Design the rear cross member in the base frame of a vacuum oven on casters. It joins two lengthwise tubes and rests on the rear casters' seats. x runs from the cabinet's left side, y from its front, z from the room floor.

- Caster axes: x 62 and x 1056, both at y 818. Their seats are 100 × 100 mm with the top at z 111.5. The wheels trail by 47 mm, in any direction.
- Lengthwise tubes: 40 × 40 mm, centred at x 40 and x 908, underside at z 111.5, ending at y 798.
- Insulation ends at y 792 in front and hangs down to z 166 above. The back panel is at y 878, the side sheets at x 1 and x 1116. On the right the lip of a sill reaches in to x 1098, at z 123.5 to 125.
- Load: up to 2.8 kN on one caster, when the full oven of 562 kg stands on two.
- Dry indoor air, 5 to 40 °C.
- One per oven, 150 a year.

The right caster stands 148 mm outside the middle of the nearer lengthwise tube, so this member works as a cantilever there. With the wheel trailing outward the lever is 195 mm, and 2.8 kN gives 546 N·m.

I take square tube 40 × 40 × 2 in S235. Its section modulus is about 3.5 cm³, so the stress is 156 MPa against a yield of 235. With a 1 mm wall it would be near 280, and the tube would yield.

The height of 40 matches the lengthwise tubes, so all three lie flush and the joints are plain butt welds. It also leaves 14 mm under the insulation.

The tube is one straight piece, 1,070 long, from x 20 to x 1090. Its left end is flush with the outer side of the left tube; its right end reaches 34 mm past the caster's axis. Two square saw cuts make it, with no holes. It is powder coated with the welded frame.

The model, in build123d:

```python
"""Base rear tube. x runs from the cabinet's left side; y and z are measured from the tube's axis, which lies at y 818 and z 131.5 in the oven."""

from build123d import *

WIDTH = 1118
FRONT_W = 948  # front surround and door
XC = FRONT_W / 2
BOX = 40
BOX_WALL = 2
BEARER_X = 434  # from the chamber's middle
REAR_TUBE_X = (XC - BEARER_X - BOX / 2, WIDTH - 28)


def prism(plane, face, span, mode=Mode.ADD):
    """Extrudes a face drawn in a main plane between two values of the third coordinate, or by a width about zero."""
    start, end = span if isinstance(span, tuple) else (-span / 2, span / 2)
    way = Vector(*map(abs, plane.z_dir))
    extrude(Pos(way * start) * (plane * face), end - start, dir=way, mode=mode)


def box_tube(span, wide=BOX, high=BOX):
    with BuildSketch() as section:
        RectangleRounded(wide, high, 2 * BOX_WALL)
        RectangleRounded(wide - 2 * BOX_WALL, high - 2 * BOX_WALL, BOX_WALL, mode=Mode.SUBTRACT)
    prism(Plane.YZ, section.sketch, span)


with BuildPart() as tube:
    box_tube(REAR_TUBE_X)

result = tube.part
```
